In a dual potentiometer, one insulating part turns two wipers between two fixed wafers. The datum is midway between the wafers, + forward; angles are counterclockwise from the front.

- Wafer faces: ±2.7 mm. Terminal heads rise 0.4 mm from them, in to radius 6.7.
- Shaft: Ø4.4 tail with flats 3.0 mm apart, pressed in from +2.9 to −1.8, then spread to Ø4.4 × 0.6 mm.
- Front: bushing face at +3.0, inside the wafer's Ø6.2 hole, play 0.1 mm, pull 98 N. Rear: centre the 1.2 mm wafer by its Ø6.2 hole.
- Wipers: 0.2 mm thick, seated 1.4 mm from each wafer. Ø1.2 holes at radius 5.2: front 21.3° and 201.3°; rear 158.7° and 338.7°.
- Stop: a fixed post 3.5 mm wide, radius 6.85 to 7.6, from the front to −0.4, at 180° in mid travel. Travel 300°, torque 0.59 N·m.
- Surrounding bore: Ø15.5.
- 2,000,000 a year.

PA6-GF30 insulates the wipers and is strong enough for the stop; injection moulding forms everything in one shot. The wiper seats fix the disc at 2.6 mm thick.

The stop lug is centred at 0°, opposite the post at mid travel. Its flanks lie flat on the post and leave 300°. It reaches radius 7.45, 0.3 mm inside the bore, and rises 0.5 mm above the disc's front face. That lengthens the contact to 2.2 mm, for 63 MPa at 0.59 N·m, and still clears the terminal heads by 0.5 mm.

Ø6 hubs run fore and aft. The front one takes pulls on the bushing; the rear one enters the wafer by 1.0 mm with 0.2 mm of diametral play. The flatted hole is 0.04 mm tight on the shaft, and a Ø4.5 recess hides the spread end.

Two Ø1.1 pegs on each face are flattened to Ø1.7 over the wiper. A flat on the disc's edge keeps the gate's stub inside the turning circle.

The model, in FreeCAD:

```python
"""Rotor. The origin is the middle of the disc; the contacts on the carbon are at +y, the stop lug at +x."""

from math import asin, cos, degrees, isclose, radians, sin, tan

import FreeCAD as App
import Part
from FreeCAD import Vector

TRAVEL = 300
MID_TRAVEL = 90  # the rotor's angle at mid travel, from the same zero as POST_ANGLE
ROW_PITCH = 5
TERMINAL_T = 0.4
WAFER_T = 1.2
WAFER_GAP = ROW_PITCH + TERMINAL_T
MIDDLE_Z = -WAFER_T - WAFER_GAP / 2
TRACK_R = 5.5
SPIGOT_L = 0.9
LEAD_IN = 0.2  # on the hubs, and on the pegs before they are flattened
POST_ANGLE = 270
POST_W = 3.5
ROTOR_R, ROTOR_T, ROTOR_DRAFT, GATE_FLAT_Y = 6.3, 2.6, 1, 5.2
STOP_IN, STOP_OUT, STOP_RISE = 6.45, 7.45, 0.5  # its lug rises toward the post's root
STOP_ANGLE = POST_ANGLE - 180 - MID_TRAVEL
HUB_D, HUB_ROOT_R = 6, 0.3
END_PLAY = 0.1  # between the front hub and the bushing
FRONT_HUB = -SPIGOT_L - END_PLAY - MIDDLE_Z  # from the middle; it runs against the end of the bushing's spigot
REAR_HUB = WAFER_GAP / 2 + 1  # it centres the rear wafer during assembly, and runs in its hole
RECESS_D, RECESS_Z = 4.5, 1.8
TAIL_GRIP = 0.04  # the rotor is pressed onto the shaft's flatted tail
PEG_X, PEG_D, PEG_HEAD_D, PEG_HEAD_H = 5.2, 1.1, 1.7, 0.4
WIPER_T = 0.2
CONTACT_X = 2
SEAT_ANGLE = degrees(asin(CONTACT_X / TRACK_R))
JOURNAL_D = 4.4
FLATS = 3


def polar(r, angle):
    return Vector(r * cos(radians(angle)), r * sin(radians(angle)), 0)


staked = True

half = (360 - TRAVEL) / 2
# each flank lies flat on the bushing's post
lug_half = half - degrees(asin(POST_W / 2 / STOP_OUT))
tip = polar(POST_W / 2 / sin(radians(half)), STOP_ANGLE)
start = polar(STOP_OUT, STOP_ANGLE - lug_half)
end = polar(STOP_OUT, STOP_ANGLE + lug_half)
outline = Part.Wire([
    Part.LineSegment(tip, start).toShape(),
    Part.Arc(start, polar(STOP_OUT, STOP_ANGLE), end).toShape(),
    Part.LineSegment(end, tip).toShape(),
])
lug = Part.Face(outline).translated(Vector(0, 0, -ROTOR_T / 2)).extrude(Vector(0, 0, ROTOR_T + STOP_RISE))
lug = lug.cut(Part.makeCylinder(STOP_IN, STOP_RISE, Vector(0, 0, ROTOR_T / 2)))

# the disc; a flat keeps the gate's stub clear of the post and the surrounding bore
draft = ROTOR_T / 2 * tan(radians(ROTOR_DRAFT))
cone = Part.makeCone(ROTOR_R, ROTOR_R - draft, ROTOR_T / 2)
flatted = Part.Face(Part.makePolygon([
    Vector(-2 * ROTOR_R, -2 * ROTOR_R, -ROTOR_T / 2),
    Vector(-2 * ROTOR_R, GATE_FLAT_Y - draft, -ROTOR_T / 2),
    Vector(-2 * ROTOR_R, GATE_FLAT_Y, 0),
    Vector(-2 * ROTOR_R, GATE_FLAT_Y - draft, ROTOR_T / 2),
    Vector(-2 * ROTOR_R, -2 * ROTOR_R, ROTOR_T / 2),
    Vector(-2 * ROTOR_R, -2 * ROTOR_R, -ROTOR_T / 2),
])).extrude(Vector(4 * ROTOR_R, 0, 0))
disc = cone.fuse(cone.mirror(Vector(0, 0, 0), Vector(0, 0, 1))).common(flatted)

hub = Part.makeCylinder(HUB_D / 2, REAR_HUB + FRONT_HUB, Vector(0, 0, -REAR_HUB))
hub = hub.makeChamfer(LEAD_IN, [e for e in hub.Edges if isinstance(e.Curve, Part.Circle)])

rotor = disc.multiFuse([lug, hub]).removeSplitter()
roots = [
    e
    for e in rotor.Edges
    if isinstance(e.Curve, Part.Circle)
    and isclose(e.Curve.Radius, HUB_D / 2, abs_tol=1e-6)
    and abs(e.Curve.Center.z) < RECESS_Z
]
rotor = rotor.makeFillet(HUB_ROOT_R, roots)

recess = Part.makeCylinder(RECESS_D / 2, REAR_HUB - RECESS_Z, Vector(0, 0, -REAR_HUB))
bore = Part.makeCylinder((JOURNAL_D - TAIL_GRIP) / 2, 2 * REAR_HUB, Vector(0, 0, -REAR_HUB)).common(
    Part.makeBox(
        HUB_D, FLATS - TAIL_GRIP, 2 * REAR_HUB, Vector(-HUB_D / 2, -(FLATS - TAIL_GRIP) / 2, -REAR_HUB)
    )
)
rotor = rotor.cut(recess).cut(bore)

# two pointed pegs on each face, flattened over the wiper by a hot punch
if staked:
    peg = Part.makeCylinder(PEG_D / 2, WIPER_T).fuse(
        Part.makeCylinder(PEG_HEAD_D / 2, PEG_HEAD_H, Vector(0, 0, WIPER_T))
    )
else:
    peg = Part.makeCylinder(PEG_D / 2, WIPER_T + PEG_HEAD_H * (PEG_HEAD_D / PEG_D) ** 2)
    peg = peg.makeChamfer(LEAD_IN, [e for e in peg.Edges if e.BoundBox.ZMin > WIPER_T])
pegs = []
for flip in (0, 180):
    for side in (0, 180):
        pegs.append(
            peg.translated(Vector(PEG_X, 0, ROTOR_T / 2))
            .rotated(Vector(0, 0, 0), Vector(0, 0, 1), SEAT_ANGLE + side)
            .rotated(Vector(0, 0, 0), Vector(0, 1, 0), flip)
        )

result = rotor.multiFuse(pegs).removeSplitter()
Part.show(result)
```
